- A strut props a tilting mast. It is made in two halves that must part for assembly and repair; one of these pieces ends each half, and the two meet face to face.
- Each half is a round steel tube, 42 mm outside and 3 mm in wall, square to the joint and on its axis.
- Load along the strut: up to 3.9 kN, push or pull. Both ends of the strut are pinned, so there is hardly any bending.
- The joint must not work loose or add play, since the mast's plumb depends on it.
- Ordinary spanners have to reach it beside the tube.
- Site use, splashed with wet mortar.
- 400 a year, all alike.

A flat ring does this job, so it is laser-cut from 8 mm S235 and welded square to the tube's end. Two identical rings make the joint.

Four M8 bolts sit on a 76 mm circle. That puts each one 17 mm outside the tube's wall, with room for the weld and a socket. The 100 mm outside diameter leaves 7.5 mm of metal beyond the 9 mm holes.

In pull, each bolt takes 3,900 / 4 = 975 N. On the 17 mm lever this bends a quarter of the ring, 33 mm wide at the tube, to about 47 MPa. The ring stays flat enough to keep the joint closed.

The centre hole is 30 mm, smaller than the tube's 36 mm bore, so the whole end of the tube lands on metal.

The part in build123d (millimetres):

```python
"""Strut flange."""

from build123d import *

CLEAR = {3: 3.4, 4: 4.5, 5: 5.5, 6: 6.6, 8: 9, 10: 11, 12: 12.5}
STRUT_D = 42
STRUT_WALL = 3
FLANGE_D, FLANGE_T, FLANGE_BOLT_R = 100, 8, 38

with BuildPart() as flange:
    with BuildSketch():
        Circle(FLANGE_D / 2)
        Circle(STRUT_D / 2 - STRUT_WALL - 3, mode=Mode.SUBTRACT)
        with PolarLocations(FLANGE_BOLT_R, 4):
            Circle(CLEAR[8] / 2, mode=Mode.SUBTRACT)
    extrude(amount=FLANGE_T)

result = flange.part
```
